- One pin, used twice in each breaker-handle base: as the crank pin that swings a slotted fork, and as the link between the fork and a light blocking strip. 60,000 a year.
- Datum: the face of the 2.5 mm steel sheet that carries it, with a 5.2 mm hole.
- The slotted sheet lies parallel, from 4.5 to 7 mm off that face. Its slot is 7.3 mm wide.
- Free height behind the carrying sheet: 2 mm. Beyond the slotted sheet: 4 mm at the crank pin, where the end of the breaker's toggle passes, and 15 mm at the link.
- Side load in the slot: up to 190 N when switching or resetting, for 15,000 cycles with sliding; 2.9 kN once in a while, if the breaker jams and someone forces the handle.
- Greased, in a dry cabinet.

The load sits 5.75 mm off the carrying sheet, so 2.9 kN tries to tip the pin with 16.7 N m. A 5 mm tail alone would see over 1,000 MPa in bending. I put a 10 mm collar against the sheet, so the pin tips over the collar's edge and the tail works mainly as a tie: 16.7 N m / 5 mm = 3.3 kN, about 170 MPa. The 2.9 kN also shears the tail, at 2.9 kN / 19.6 mm² = 148 MPa. Together that is √(170² + 3 × 148²) = about 310 MPa. Annealed C10C would yield at that, so the tail must have at least 200 HV, which puts its yield point near 400 MPa.

The collar is 4 mm thick and stays 0.5 mm clear of the slotted sheet. The 7 mm working end goes through the slot and 2 mm beyond, with a small cone at its root and a chamfer at its tip.

It is cold headed from C10C, then case hardened on the running end only. The tail gets no case and isn't annealed after the quench: at 200 to 250 HV it carries the load and can still be riveted over into a head 7 mm across and 1.2 mm high, inside the 2 mm available. Zinc plating is followed by baking.

The part in CadQuery (millimetres):

```python
"""Pin."""

import cadquery as cq

SHEET = 2.5
PIN_D, PIN_ROOT, PIN_COLLAR, PIN_COLLAR_T, PIN_TAIL, PIN_HEAD, SET_HEAD_T = 7, 0.4, 10, 4, 5, 7, 1.2
PIN_PAST = 2
COLLAR_GAP = 0.5
CHAMFER = 0.5
PIN_L = COLLAR_GAP + SHEET + PIN_PAST


def pin_profile(tail_end):
    """Working end, collar and tail: z = 0 on the sheet that carries the pin."""
    r, foot = PIN_D / 2, -PIN_COLLAR_T - PIN_L
    return [
        (0, foot),
        (r - CHAMFER, foot),
        (r, foot + CHAMFER),
        (r, -PIN_COLLAR_T - PIN_ROOT),
        (r + PIN_ROOT, -PIN_COLLAR_T),
        (PIN_COLLAR / 2, -PIN_COLLAR_T),
        (PIN_COLLAR / 2, 0),
        (PIN_TAIL / 2, 0),
        *tail_end,
    ]


def set_head(tail, head, z):
    """End of a tail that is riveted over on a sheet at z."""
    return [(tail / 2, z), (head / 2, z), (head / 2, z + SET_HEAD_T), (0, z + SET_HEAD_T)]


profile = pin_profile(set_head(PIN_TAIL, PIN_HEAD, SHEET))

result = cq.Workplane("XZ").polyline(profile).close().revolve(360, (0, 0, 0), (0, 1, 0))
```
